Four of these hold a cold plate, with everything mounted on it, between the end walls of a case; that makes 2,400 a year. Design one.

Take as datum the edge where the wall's inner face meets the plate's underside. The plate lies on top of the part. It is 6.35 mm thick and has two M4 threads, 15 and 25 mm from the wall. The wall is 2.28 mm sheet. One flush M3 x 8 screw comes through it, 14.65 mm below the plate, and needs a thread here.

In a 5 g transport shock one part may see 206 N in any direction. Cable grommets and a cover limit the room to 16 mm wide, 31 mm out from the wall and 28 mm down, bolt heads included. The air is dry and shut in, 5 to 40 °C outside the case.

A solid block with two square seats does the job: 12 mm wide, 30 mm long and 19 mm high, sawn and milled from 6061 bar. Aluminium matches the plate and wall and is strong enough. The M3 screw is the weak section, at 206 / 5.03 = 41 MPa in shear.

The height follows from that screw. Its centre lies 14.65 mm down, and 19 mm leaves 2.85 mm of metal under the thread. It also suits a stock M4 x 25 bolt, which then reaches 6 mm into the 6.35 mm plate.

The M3 hole is tapped 7 mm deep for the 5.7 mm of screw that comes through the wall. Its drill goes 9 mm deep, and the point ends 3 mm short of the first bolt hole. The bolt holes are 4.5 mm, so the plate can settle between the walls before the bolts are tightened.

CAD program (FreeCAD, mm):

```python
"""Lug. Carries the cold plate from an end wall. The origin lies on the edge between its two seats."""

import FreeCAD as App
import Part
from FreeCAD import Vector

M4_CLEAR = 4.5
PLATE_T = 6
PLATE_Z = 47
PLATE_STOCK = 6.35
LAND_Z = PLATE_Z + PLATE_T - PLATE_STOCK  # the ends of the underside stay as rolled
LUG_W, LUG_L, LUG_H, LUG_Z, LUG_HOLES, LUG_TAP, LUG_DRILL = 12, 30, 19, 32, (15, 25), 7, 9


def on_front(x, z):
    """A place on the seat that meets the wall, with z pointing out of the lug."""
    return App.Placement(Vector(x, 0, z), App.Rotation(Vector(1, 0, 0), 90))


def drilled(d, depth):
    """The room of a blind hole with a 118 degree point, from z = 0 down."""
    hole = Part.makeCylinder(d / 2, depth, Vector(0, 0, -depth))
    point = Part.makeCone(0, d / 2, 0.3 * d, Vector(0, 0, -depth - 0.3 * d))
    return hole.fuse(point)


lug = Part.makeBox(LUG_W, LUG_L, LUG_H, Vector(-LUG_W / 2, 0, -LUG_H))
for y in LUG_HOLES:
    lug = lug.cut(Part.makeCylinder(M4_CLEAR / 2, LUG_H + 2, Vector(0, y, -LUG_H - 1)))

front = on_front(0, LUG_Z - LAND_Z).toMatrix()
tap = Part.makeCylinder(3 / 2, LUG_TAP, Vector(0, 0, -LUG_TAP))
lug = lug.cut(tap.transformed(front))
lug = lug.cut(drilled(2.5, LUG_DRILL).transformed(front))

result = lug.removeSplitter()
Part.show(result)
```
